An airship's equipment pod is a tube frame, 1,800 mm long and 440 mm high, clad with removable insulation. This panel covers one long side. Datum: the middle of the frame's bottom edge; x forward, y up.

- It must also cover the edges of a 25 mm front panel and a 25 mm lid. It stands on a 25 mm floor panel, which reaches out under it.
- Two 25 mm square beams leave the frame sideways at x = ±887.5, from y = 440 to 465.
- A plate with sockets, from x = -270 to 10 and up to y = 110, must stay accessible.
- A cable with a small plug passes out at x = ±845, y = 350; the plug needs 16 mm. Each cable fires an explosive bolt that holds the pod up by the end of a beam.
- The outside air is at -70 °C. The pod gives off about 150 W over 4.3 m² of walls, and its air must stay near -40 °C.
- Hook-and-loop tape on the frame's bottom tube and end posts holds it. It comes off by hand for service.
- Four a year.

Weight and cold point to foam sheet, cut to outline. With 25 mm at about 0.028 W/mK, the pod loses 4.3 x 0.028 x 30 / 0.025 = 144 W at 30 K, which the equipment's own 150 W covers.

The panel is 1,825 x 465 mm: 25 mm longer than the frame at the front and 25 mm higher, so it laps over the front panel and the lid.

From y = 439 up, a notch 27 mm wide clears the front beam by 1 mm on each side. The rear beam is flush with the panel's end, so there the corner is cut away, 26 mm wide. Both cuts are open at the top, so the panel can swing out at the bottom and drop clear of the beams. A cut-out of 284 x 112 mm frees the socket plate with 2 mm round it. Two 18 mm holes let the cables' plugs through. Before the panel comes off, the pod's safety plug, on the socket plate of one side, must be pulled, and then both cables unplugged from their bolts.

The model, in OpenSCAD:

```openscad
// Side foam.

$fn = 96;
eps = 0.01;

KEEL_TUBE = 25;
POD_L = 1800;
POD_H = 440;
BEAMS_X = [KEEL_TUBE / 2 - POD_L / 2, POD_L / 2 - KEEL_TUBE / 2];
FOAM_T = 25;
FOAM_HOLE_D = 18;
BOLT_LEAD_AT = [845, POD_H - 90];
PANEL_X = [-270, 10];
PANEL_H = 110;

module side_foam() {
    linear_extrude(FOAM_T)
        difference() {
            translate([-POD_L / 2, 0])
                square([POD_L + FOAM_T, POD_H + FOAM_T]);
            for (x = BEAMS_X)
                translate([x - KEEL_TUBE / 2 - 1, POD_H - 1])
                    square([KEEL_TUBE + 2, 2 * KEEL_TUBE]);
            for (side = [1, -1])
                translate([side * BOLT_LEAD_AT[0], BOLT_LEAD_AT[1]])
                    circle(d = FOAM_HOLE_D);
            translate([PANEL_X[0] - 2, -eps])
                square([PANEL_X[1] - PANEL_X[0] + 4, PANEL_H + 2 + eps]);
        }
}

side_foam();
```
